Please design the cover for the left side of a small field robot's hull. It keeps dust and fingers off the boards, in dry weather. We build ten a year.

Datum: the floor under the robot's middle, x forward, y left, z up.

- Metal tub: floor at z 64, with an M3 nut at (-133, 118) and 4.2 mm holes at (29, 95) and (29, 157). Side wall at y 172.
- Track mounts, 14 mm across, pass out sideways at x -25 and 15, z 103.
- Middle deck: edge at y 73, top at z 143. Its rim's underside is at z 132.5, as far forward as x 36.5; from there on a wall runs down to z 95. A channel in it, x -69 to -49 with its floor at z 135, should run on into yours.
- A power converter on the tub's floor at (-70, 118) sheds heat upwards.
- A 10 g circuit board hangs at z 129.5 on four 2.9 mm tapping screws, 27 × 20 mm about (-85.5, 120).

The arm's base starts at x 39.5, the track unit at y 181.

Ten a year don't pay for a mould, so the cover is printed in PA12 powder, show face down. It is a shell with 2.5 mm walls and a 3 mm top, open below and towards the middle deck.

One M3 screw holds it, at the bottom of a well that is reached from above. The front has no screw: two posts stand on the tub's floor with 3.8 mm pegs in its holes, and a lug reaches 4 mm under the middle deck's rim, which keeps that edge down. The middle deck's wall begins at x 36.5, and a lug that ran on to there would have no gap and might jam. So it ends at x 36, which leaves 0.5 mm as at the other seams; only its root, beside the middle deck, runs on into the cover's front wall.

The channel runs on at z 135 and widens into a recess of 35 × 40 mm over the converter. Five slots, 1.8 mm wide, let the warm air out there.

Two arched notches, 15 mm wide, pass over the 14 mm track mounts, so once the middle deck is off, the cover lifts straight up with the tracks in place. Four bosses under the top carry the circuit board. The outer wall, at y 177, stays 4 mm off the track unit.

The front wall has no hole. Nothing needs one there, and even a spare 3 mm hole would let dust in.

CAD program (CadQuery, mm):

```python
"""Left deck."""

import cadquery as cq

WALL = 2.5
SEAM = 0.5  # between shells that are screwed down apart
LEAD_IN = 0.5
M3_CLEAR, M3_HEAD = 3.4, 6.2
PILOT_29 = 2.3
PEG_D = 3.8
CROSS_X = (-25, 15)
CROSS_Z = 103
HULL_X, HULL_HALF, HULL_Z = (-158, 39), 177, (95, 143)
DECK_Z, DECK_UNDER = HULL_Z[1], 140
SPINE_HALF = 73
SHEET = 2
TUB_Z = 62
FLOOR_Z = TUB_Z + SHEET
RECESS_X, RECESS_Y, CHANNEL_X, RECESS_Z = (-76, -41), (100, 140), (-69, -49), 135
LOUVRE_X, LOUVRE_Y, LOUVRE_W = (-65, -46), range(108, 133, 6), 1.8
POST_D, WELL_FLOOR = 7.5, 4
SHELL_SCREW, SHELL_POSTS = (-133, 118), [(29, 95), (29, 157)]
SHELL_LUG_X = (14, HULL_X[1] - WALL)  # lies under the centre deck's rim
ADAPTER_HOLES, ADAPTER_AT, ADAPTER_Z = (27, 20), (-85.5, 120), 129.5


def span(half, middle=0):
    return middle - half, middle + half


def block(x, y, z):
    size = (x[1] - x[0], y[1] - y[0], z[1] - z[0])
    return cq.Workplane("XY").box(*size, centered=False).translate((x[0], y[0], z[0]))


def rod(x, y, z, d):
    return cq.Workplane("XY", origin=(x, y, z[0])).circle(d / 2).extrude(z[1] - z[0])


def deck_post(x, y):
    """Stands on the tub's floor, where its peg locates the deck."""
    return (
        cq.Workplane("XZ", origin=(x, y, 0))
        .polyline([
            (0, TUB_Z),
            (PEG_D / 2 - LEAD_IN, TUB_Z),
            (PEG_D / 2, TUB_Z + LEAD_IN),
            (PEG_D / 2, FLOOR_Z),
            (POST_D / 2, FLOOR_Z),
            (POST_D / 2, DECK_UNDER - 5),
            (POST_D / 2 + 2.5, DECK_UNDER),
            (0, DECK_UNDER),
        ])
        .close()
        .revolve(360, (0, 0), (0, 1))
    )


def deck_well(body, x, y, foot, d, top=DECK_Z):
    """A hollow post whose screw goes in from above."""
    return (
        body.union(rod(x, y, (foot, top - WALL), d + 4))
        .cut(rod(x, y, (foot, foot + WELL_FLOOR), M3_CLEAR + 0.6))
        .cut(rod(x, y, (foot + WELL_FLOOR, top), d))
    )


def make_left_deck():
    floor = RECESS_Z - WALL
    deck = (
        block(HULL_X, (SPINE_HALF + SEAM, HULL_HALF), HULL_Z)
        .cut(block((HULL_X[0] + WALL, HULL_X[1] - WALL), (SPINE_HALF, HULL_HALF - WALL), (HULL_Z[0], DECK_UNDER)))
        .union(block((RECESS_X[0] - 2, RECESS_X[1] + 2), (RECESS_Y[0] - 2, RECESS_Y[1] + 2), (floor, DECK_UNDER)))
        .union(block((CHANNEL_X[0] - 2, CHANNEL_X[1] + 2), (SPINE_HALF + SEAM, RECESS_Y[0]), (floor, DECK_UNDER)))
    )

    adapter = cq.Workplane("XY", origin=(*ADAPTER_AT, ADAPTER_Z)).rarray(*ADAPTER_HOLES, 2, 2)
    deck = deck.union(adapter.circle(3).extrude(DECK_UNDER - ADAPTER_Z))
    deck = deck.cut(adapter.circle(PILOT_29 / 2).extrude(DECK_Z - ADAPTER_Z))

    edge, top = SPINE_HALF + SEAM, floor - SEAM
    lug = (
        cq.Workplane("YZ", origin=(SHELL_LUG_X[0], 0, 0))
        .polyline([
            (edge, DECK_UNDER),
            (edge + 3, DECK_UNDER),
            (edge + 3, top - 3),
            (edge - 4.5, top - 3),
            (edge - 4.5, top),
            (edge, top),
        ])
        .close()
        .extrude(SHELL_LUG_X[1] - SHELL_LUG_X[0])
    )
    deck = deck.union(lug)
    deck = deck.cut(block((SHELL_LUG_X[1] - SEAM, SHELL_LUG_X[1]), (edge - 4.5, edge), (top - 3, top)))  # clears the centre deck's wall

    deck = deck.cut(block(RECESS_X, RECESS_Y, (RECESS_Z, DECK_Z)))
    deck = deck.cut(block(CHANNEL_X, (SPINE_HALF, RECESS_Y[0]), (RECESS_Z, DECK_Z)))
    for y in LOUVRE_Y:
        deck = deck.cut(block(LOUVRE_X, span(LOUVRE_W / 2, y), (floor, RECESS_Z)))

    for x, y in SHELL_POSTS:
        deck = deck.union(deck_post(x, y))
    deck = deck_well(deck, *SHELL_SCREW, FLOOR_Z, M3_HEAD)

    for x in CROSS_X:  # passes over the track standoffs
        arch = block(span(7.5, x), (HULL_HALF - WALL, HULL_HALF), (HULL_Z[0], CROSS_Z + 7.5))
        deck = deck.cut(arch.edges("|Y and >Z").fillet(7))
    return deck


result = make_left_deck()
```
